To hang a 6 kg laser welding head beside a robot's tool flange, we need the member that reaches from the flange to the head's upright mounting plate. The flange follows ISO 9409-1-50-4-M6, with four M6 threads on a 50 mm circle and a 6 mm dowel 25 mm from its axis on the side away from the head, and a centring boss with a 20 mm shank fills its pilot; the upright plate, braced by a gusset, is 96 mm wide, stands square to the flange face with its near side 138 mm from the flange axis, and its middle lies 44 mm to one side of that axis. The head's centre of mass is about 200 mm out, emergency stops reach 50 m/s², and the yearly need is 100.

An emergency stop gives 6 x 50 = 300 N at 200 mm. At the nearer pair of flange screws the moment is 300 x 182 mm = 55 N m. A 9.53 mm plate is about 77 mm wide there, or 64 mm less the two holes. Stress is 55,000 / (64 x 9.53² / 6) = 57 MPa, well within S235.

The outline is a round end of 36 mm radius over the flange, joined by straight sides to an end about 92 mm wide. That gives the upright a long weld, and the slant brings the plate over to its off-centre middle.

Laser cutting suits a flat shape without tools. The holes come later: the four screw holes, the dowel hole and the 20 mm hole for the boss are drilled and reamed once the upright is welded on, since welding would pull them out of place.

The part in FreeCAD (millimetres):

```python
"""Bracket arm."""

import math
import FreeCAD as App
import Part
from FreeCAD import Vector

CLEAR = {3: 3.4, 4: 4.5, 5: 5.5, 6: 6.6, 8: 9, 10: 11, 12: 13.5, 16: 18}
FLANGE_D = 68
FLANGE_CIRCLE = 50


def polar(r, degrees):
    return r * math.cos(math.radians(degrees)), r * math.sin(math.radians(degrees))


def circle_of(screws):
    """The places of a bolt circle (thread, diameter, count), half a step off the x axis."""
    _, circle, count = screws
    return [Vector(*polar(circle / 2, 180 / count + k * 360 / count), 0) for k in range(count)]


def hull(circles):
    """The outline round circles (x, y, r) that are listed counter-clockwise."""
    normals = [math.atan2(b[1] - a[1], b[0] - a[0]) - math.acos((a[2] - b[2]) / math.dist(a[:2], b[:2]))
               for a, b in zip(circles, circles[1:] + circles[:1])]

    def on(c, angle):
        return Vector(c[0] + c[2] * math.cos(angle), c[1] + c[2] * math.sin(angle), 0)

    edges = []
    for k, c in enumerate(circles):
        before, after = normals[k - 1], normals[k]
        middle = before + (after - before) % math.tau / 2
        edges.append(Part.Arc(on(c, before), on(c, middle), on(c, after)).toShape())
        edges.append(Part.makeLine(on(c, after), on(circles[(k + 1) % len(circles)], after)))
    return Part.Wire(edges)


TOOL_SCREWS = (6, FLANGE_CIRCLE, 4)
BRACKET_T = 9.53
BRACKET_REACH = 138
BRACKET_Y = (-92, 4)
BOSS_SHANK = 20
# diameter and places of the through holes
BRACKET_HOLES = [
    (CLEAR[6], circle_of(TOOL_SCREWS)),  # flange screws
    (6, [Vector(FLANGE_CIRCLE / 2, 0, 0)]),  # dowel
    (BOSS_SHANK, [Vector(0, 0, 0)]),  # centring boss
]


def bracket_arm_flat():
    outline = hull([
        (0, 0, FLANGE_D / 2 + 2),
        (-BRACKET_REACH - 20, BRACKET_Y[1] - 6, 4),
        (-BRACKET_REACH - 20, BRACKET_Y[0] + 4, 4),
    ])
    return Part.Face(outline)


t = BRACKET_T
arm = bracket_arm_flat().extrude(Vector(0, 0, t))

# the arm ends square at its reach
beyond = Part.makeBox(100, 300, t + 2, Vector(-BRACKET_REACH - 100, -200, -1))
arm = arm.cut(beyond)

holes = [Part.makeCylinder(d / 2, t + 2, place - Vector(0, 0, 1)) for d, places in BRACKET_HOLES for place in places]
result = arm.cut(holes)
Part.show(result)
```
